- Keeps a 2.5 kg battery drawer shut in a drone. One sits at each end of the drawer, and a finger must free it.
- Datum: the top of the ledge on which the drawer's rail slides, and the middle of the end wall beside it.
- Rail: 0.8 mm thick, lying flat from 1.8 to 6.9 mm off the wall. When shut, its outer end is 65 mm from the middle. The ledge ends there too.
- Wall: two holes for 2.9 mm tapping screws, 12 mm either side of the middle and 8.5 mm up. A 22 x 16 mm finger opening is centred 46 mm towards the rail's outer end, 16.5 mm up.
- It must click shut by itself when the drawer is pushed in.
- Holding load: 60 N along the rail, on a hard landing.
- It must fit either end wall. 800 a year.

Spring, hook and finger grip can be one piece if the material bends easily. PA12 does, and printing needs no mould for a shape with a hollow under its grip. It is printed on its side, so the layers run along the spring.

The tongue is 8 x 3 mm and free over 47.5 mm. Lifting the hook 1.8 mm over the rail takes about 4 N at the grip. An 8 mm ramp lets the drawer lift it on the way in. The hook's tip stands 0.5 mm behind the rail's end, and its face is raked 15 degrees, so a push from the drawer draws it down. At 60 N, the tongue sees about 20 MPa.

The grip is a small shelf at the top of the finger opening. The foot is 36 mm long, with two 2.3 mm pilot holes. It is 9 mm wide and stands 0.5 mm proud of the tongue on both faces, so the tongue moves freely on either wall.

CAD program (CadQuery, mm):

```python
"""Tub latch. Its hook rides on the tub's rail, and drops behind it. Its foot stands proud of both faces, so that the tongue is free on either hood end.

The tub is the drawer, and a hood end is an end wall. Depths run down from the origin, which lies 102.5 mm above the ledge's top and 4.5 mm off the wall; y runs from the middle towards the rail's outer end."""

import math
import cadquery as cq

LEDGE_L = 130
LATCH_W, LATCH_T, LATCH_LOW, LATCH_FOOT, LATCH_R = 8, 3, 100, (9, 36, 12), 2  # a tongue inside each hood end; both must be lifted
LATCH_SCREW_Y = 12
LATCH_PILOT = 2.3
HOOK_H, HOOK_RAMP, HOOK_LAND, HOOK_PLAY = 3.5, 8, 2, 0.5
HOOK_RAKE = 15  # degrees; the tub's push draws the hook down
FINGER_WAY, FINGER_AT, TRIGGER_T = (22, 16, 4), (46, 86), 3  # two vents in each hood end; through the outer one a finger lifts the tongue by its trigger
SIDES = (-1, 1)
LATCH_AT = LATCH_LOW - LATCH_FOOT[2] / 2
LATCH_HOLES = [(s * LATCH_SCREW_Y, -LATCH_AT) for s in SIDES]

hook, post, top = LEDGE_L / 2 + HOOK_PLAY, FINGER_AT[0] + FINGER_WAY[0] / 2, LATCH_LOW - LATCH_T
tip, trigger, nose = hook + HOOK_LAND + HOOK_RAMP, FINGER_AT[1] - FINGER_WAY[1] / 2, post - FINGER_WAY[0]
root, heel, throat = LATCH_FOOT[1] / 2, LATCH_LOW - LATCH_FOOT[2], hook + HOOK_H * math.tan(math.radians(HOOK_RAKE))
hollows = [(post + TRIGGER_T, top), (post, trigger + TRIGGER_T), (post, top), (root, top)]
outline = [(0, LATCH_LOW), (throat, LATCH_LOW), (hook, LATCH_LOW + HOOK_H), (hook + HOOK_LAND, LATCH_LOW + HOOK_H), (tip, LATCH_LOW), (tip, top), hollows[0],
           (post + TRIGGER_T, trigger), (nose, trigger), (nose, trigger + TRIGGER_T), *hollows[1:], (root, heel), (0, heel)]

tongue = (
    cq.Workplane("YZ")
    .polyline([(y, -depth) for y, depth in outline])
    .close()
    .extrude(LATCH_W / 2, both=True)
    .edges("|X")
    .filter(lambda e: any(math.hypot(e.Center().y - y, e.Center().z + depth) < 0.01 for y, depth in hollows))
    .fillet(LATCH_R)
)
foot = cq.Workplane("XY", origin=(0, 0, -LATCH_AT)).box(*LATCH_FOOT)
holes = cq.Workplane("YZ").pushPoints(LATCH_HOLES).circle(LATCH_PILOT / 2).extrude(LATCH_FOOT[0], both=True)

result = tongue.union(foot).cut(holes)
```
